Operator panel of a driverless truck.

- It covers a sloping face, 28° off upright, in a plastic cowl. That face is flat for 335 mm down its middle and 240 mm down at 340 mm to each side, since the front below is bowed.
- Above the slope, a steel shelf lies level, 2 mm below the slope's top edge, with M6 threads 113 mm each side of centre and 34 mm behind that edge. Sensor supports stand on the shelf from 135 mm off centre outward and from 14 mm behind the edge. A steel wall rises 64.5 mm behind the edge. For the antenna's lead the shelf has a slot 16 mm wide, 40 mm right of centre, open to the front; the centre of its round end is 33 mm behind the edge.
- Along the panel's sides and lower edge the cowl has a ledge 22 mm wide, 2 mm below the face. Five 7 mm holes in it take M4 studs: one on the centre line 262 mm down the slope, and at each side one 215 mm off centre and 219 mm down, and one 329 mm off and 90 mm down.
- To hold: a touchscreen (body 254 x 180, bezel 268 x 194), two stop buttons, key switch, selector and reset button (all for 22.3 mm holes, 60 mm legend discs), an M12 sounder, a dome antenna of 124 x 58 on the level part with its lead through the panel, and on the back a distribution box, on two M4 studs 102 mm each side of centre and 222 mm down the slope.
- Stop buttons are struck hard, and must be reachable from either side.
- 150 a year.

One sheet does both jobs, face and upper fixing: 2 mm aluminium 5052, laser-cut and bent once at the slope's top edge. The level part runs 13 mm back over the full width, and ends there 1 mm in front of the sensor supports. Between them it goes on as a tongue 250 mm wide that lies on the shelf, 10 mm clear of the supports at each side and 2 mm clear of the wall behind, with two 6.6 mm holes for its screws.

The sloping part is 682 mm wide and 274 deep. Its lower edge is an arc of R580 with R110 corners, following the bowed front below.

The screen sits in the middle, in a cut-out 1 mm larger than its body. The stop buttons are at the outer upper corners, 275 mm off centre, so each side has one within reach. Key switch and selector lie at the left below, reset and sounder at the right.

The rim rests on the cowl, so blows on a stop button go into the ledge close beside it. Seven M4 x 12 studs are welded to the back before the coat: five hold the rim to the ledge, two the distribution box. They are parts of their own, and not in the model. The rim is dressed and the sheet coated.

The model, in build123d:

```python
"""Fascia, where it stands on the truck: z = 0 is the floor, y = 0 the cowl's rear edge, and -y the front.

The slope's top edge lies at y = -202, z = 1485. Places on the slope count from the middle of that edge, with y up the slope.
"""

import math
from functools import cache
from build123d import *

COWL_TOP = 1485
BROW_Y, SLOPE = -202, 28  # top edge of the panel, and its lean from upright
FASCIA_T, FASCIA_HALF, FASCIA_DEEP, FASCIA_BOW, FASCIA_R = 2, 341, 274, 580, 110
FASCIA_HEM_Y = -189
TONGUE_HALF = 125
FASCIA_SCREWS = [(-113, -168), (113, -168)]
SCREEN_AT = (0, -112)
SCREEN_BODY = (254, 180, 34)
STOPS_AT = [(-275, -48), (275, -48)]
KEY_AT, SELECTOR_AT, RESET_AT, SOUNDER_AT = (-275, -125), (-197, -125), (275, -125), (197, -125)
SWITCH_D = 22
ANTENNA_AT = (40, -169)
MAST_Y = -70
RAIL_W = 111
MAST_FRONT = MAST_Y - RAIL_W / 2
TIE_T = 12
TIE_FRONT = MAST_FRONT - TIE_T
CLEAR = {3: 3.4, 4: 4.5, 5: 5.5, 6: 6.6, 8: 9, 10: 11, 12: 13.5}
CUT = Mode.SUBTRACT
SIDES = (-1, 1)


def sin(degrees):
    return math.sin(math.radians(degrees))


def cos(degrees):
    return math.cos(math.radians(degrees))


def tan(degrees):
    return math.tan(math.radians(degrees))


def outline(*corners):
    """A face through corners (x, y) or (x, y, radius)."""
    points, runs = [Vector(*c[:2]) for c in corners], []
    for k, (p, corner) in enumerate(zip(points, corners)):
        if len(corner) == 2:
            runs.append([p])
            continue
        a, b = (points[k - 1] - p).normalized(), (points[(k + 1) % len(points)] - p).normalized()
        half, r = a.get_angle(b) / 2, corner[2]
        runs.append([p + a * (r / tan(half)), p + (a + b).normalized() * (r / sin(half) - r), p + b * (r / tan(half))])
    edges = []
    for run, following in zip(runs, runs[1:] + runs[:1]):
        edges += [Edge.make_three_point_arc(*run)] if len(run) == 3 else []
        edges.append(Edge.make_line(run[-1], following[0]))
    face = Face(Wire(edges))
    return face if face.normal_at().Z > 0 else -face


def shifted(path, by):
    """An open path of corners, moved sideways to its left."""
    points = [Vector(*c[:2]) for c in path]
    ways = [(b - a).normalized() for a, b in zip(points, points[1:])]
    out = []
    for p, corner, a, b in zip(points, path, ways[:1] + ways, ways + ways[-1:]):
        q = p + Vector(-a.Y - b.Y, a.X + b.X) * (by / (1 + a.dot(b)))
        out.append((q.X, q.Y, *(r - by * math.copysign(1, a.cross(b).Z) for r in corner[2:])))
    return out


def strip(path, t):
    """The section of bent sheet that lies to the left of a path."""
    return outline(*path, *reversed(shifted(path, t)))


def span(x0, x1, y0, y1, mode=Mode.ADD, r=0):
    with Locations(((x0 + x1) / 2, (y0 + y1) / 2)):
        RectangleRounded(abs(x1 - x0), abs(y1 - y0), r, mode=mode) if r else Rectangle(abs(x1 - x0), abs(y1 - y0), mode=mode)


PANEL = Plane((0, BROW_Y, COWL_TOP), x_dir=(1, 0, 0), z_dir=(0, -cos(SLOPE), sin(SLOPE)))


def fascia_outline(grow=0, top=30):
    with BuildSketch() as shape:
        span(-FASCIA_HALF - grow, FASCIA_HALF + grow, -FASCIA_DEEP - 50, top)
        with Locations((0, FASCIA_BOW - FASCIA_DEEP)):
            Circle(FASCIA_BOW + grow, mode=Mode.INTERSECT, align=Align.CENTER)
        fillet(shape.vertices().group_by(Axis.Y)[0], FASCIA_R + grow)
    return shape.sketch


@cache
def make_fascia():
    foot = PANEL.from_local_coords((0, -FASCIA_DEEP - 5))
    section = strip([(TIE_FRONT - 2, COWL_TOP), (BROW_Y, COWL_TOP, 2 * FASCIA_T), (foot.Y, foot.Z)], FASCIA_T)
    with BuildPart() as fascia:
        extrude(Plane.YZ * section, FASCIA_HALF, both=True)
        with BuildSketch(PANEL):
            span(-FASCIA_HALF - 10, FASCIA_HALF + 10, -FASCIA_DEEP - 10, -50)
            add(fascia_outline(), mode=CUT)
            with Locations(SCREEN_AT):
                RectangleRounded(SCREEN_BODY[0] + 1, SCREEN_BODY[1] + 1, 2)
            with Locations(*STOPS_AT, KEY_AT, SELECTOR_AT, RESET_AT):
                Circle((SWITCH_D + 0.3) / 2)
            with Locations(SOUNDER_AT):
                Circle(6.15)
        extrude(amount=FASCIA_T + 1, both=True, mode=CUT)
        with BuildSketch(Plane.XY.offset(COWL_TOP)):
            for side in SIDES:  # clear of the sensor supports
                span(side * TONGUE_HALF, side * (FASCIA_HALF + 20), FASCIA_HEM_Y, MAST_FRONT, r=3)
            with Locations(*FASCIA_SCREWS):
                Circle(CLEAR[6] / 2)
            with Locations(ANTENNA_AT):
                Circle(7)
        extrude(amount=FASCIA_T + 1, both=True, mode=CUT)
    return fascia.part


result = make_fascia()
```
